An actuator closes a water valve by pushing on this spindle, which passes through the seals and moves the control cone. A spring pushes it back.

Heights from the control cone's top face, valve shut:
- Cone: brass, with a 2.5 mm hole 5 mm deep, countersunk to 2.7 mm. It is fitted from below, after the spindle has passed down through the bonnet.
- Bonnet: 3.0 mm guide bore from 4.8 to 7.3 mm.
- Return spring: 19.5 N, acting up through a washer of 3.2 mm bore whose top lies at 25.9 mm.
- Stop face of the stuffing box: at 27.1 mm with the box screwed fully down, with a 3.2 mm hole. The box then holds the valve shut with 75 N. The bore below this face is 7.5 mm.
- Two O-rings between 30.9 and 34.7 mm, pushed on over the tip; above them a 3.0 mm guide bore.
- Actuator: touches the tip at 50.7 mm and pushes with 90 N; stroke up to 2.7 mm.

Water or glycol, -10 to 120 °C, 16 bar. Make 100,000 a year.

The rod is 2.95 mm in diameter, which leaves 0.05 mm of play in both guide bores. It runs in water and under O-rings, so it is stainless steel 304, ground and passivated.

Between spring and stop it needs a collar. Turned from 5.5 mm bar, the rod would waste 70% of the section. Cold heading gathers the collar from about 3 mm of extra wire length, and suits 100,000 a year. The collar is 5.5 mm across and 1.2 mm thick. It fills the height between washer and stop face, so the stuffing box can also press the valve shut through it.

The cone cannot pass the bonnet's bore, so the lower end is a pin for it, 2.52 mm in diameter and 3.5 mm long, 0.02 mm tight. The step from rod to pin carries the actuator's push, less the spring's: (90 - 19.5) N on the 1.1 mm² outside the countersink is 64 MPa, and the press fit is spared.

The tip rises 0.3 mm toward its middle, which keeps the push near the axis. Its rounded edge lets the O-rings slide on uncut.

The part in FreeCAD (millimetres):

```python
"""Spindle."""

import math

import FreeCAD as App
import Part
from FreeCAD import Vector

NECK_Z = 33
SEAT_Z = 10.2
BONNET_H = 23.5
CLOSING_HEIGHT = 10.4
SPIGOT_L = 12
FLOOR_T = 2.5
SPINDLE_D = 3
CROWN_H = 0.3
CROWN_R = 2
CROWN_EDGE = 0.5
RESERVE = 0.4
GLAND_Z = 19.4
STOP_D = 5.5
STOP_T = 1.2
PIN_D = 2.5
PIN_L = 3.5
CONE_H = 6
PRESS = 0.02
PLAY = 0.05
LEAD_IN = 0.3
FLOOR_Z = NECK_Z - SPIGOT_L + FLOOR_T
BOX_Z = FLOOR_Z + RESERVE
STOP_Z = BOX_Z + GLAND_Z - STOP_T
SPINDLE_Z, ROD_R = SEAT_Z + CONE_H, (SPINDLE_D - PLAY) / 2
SPINDLE_L = NECK_Z + BONNET_H + CLOSING_HEIGHT - SPINDLE_Z


def land(d, z0, z1, first=0, last=0):
    """Corners of a diameter from z0 up to z1 with its chamfers, which are negative in a bore."""
    r = d / 2
    return [(r - first, z0)] * bool(first) + [(r, z0 + abs(first)), (r, z1 - abs(last))] + [(r - last, z1)] * bool(last)


SPINDLE_PIN = land(PIN_D + PRESS, -PIN_L, 0, LEAD_IN)
SPINDLE_ROD = [(ROD_R, 0), (ROD_R, SPINDLE_L - CROWN_H, CROWN_EDGE), (ROD_R / 2, SPINDLE_L, CROWN_R), (0, SPINDLE_L)]
SPINDLE_STOP = land(STOP_D, STOP_Z - SPINDLE_Z, STOP_Z - SPINDLE_Z + STOP_T, 0.2, 0.2)


def turned(corners):
    """The solid of a closed profile about the z axis."""
    points = [Vector(corner[0], 0, corner[1]) for corner in corners]
    edges = []
    first = last = None
    for i, corner in enumerate(corners):
        point = start = end = points[i]
        arc = None
        if len(corner) == 3:
            radius = corner[2]
            back = (points[i - 1] - point).normalize()
            ahead = (points[(i + 1) % len(points)] - point).normalize()
            half = back.getAngle(ahead) / 2
            start = point + back * (radius / math.tan(half))
            end = point + ahead * (radius / math.tan(half))
            middle = point + (back + ahead).normalize() * (radius / math.sin(half) - radius)
            arc = Part.Arc(start, middle, end).toShape()
        if last is None:
            first = start
        else:
            edges.append(Part.LineSegment(last, start).toShape())
        if arc:
            edges.append(arc)
        last = end
    edges.append(Part.LineSegment(last, first).toShape())
    section = Part.Face(Part.Wire(edges))
    return section.revolve(Vector(0, 0, 0), Vector(0, 0, 1), 360)


def core(profile):
    """The solid between an open profile and its axis."""
    ends = [(0, corner[1]) for corner in (profile[-1], profile[0]) if corner[0]]
    return turned(profile + ends)


spindle = core(SPINDLE_PIN + SPINDLE_ROD)
spindle = spindle.fuse(core(SPINDLE_STOP))  # the open stop, by which the stuffing box also presses the cone shut

result = spindle.removeSplitter()
Part.show(result)
```
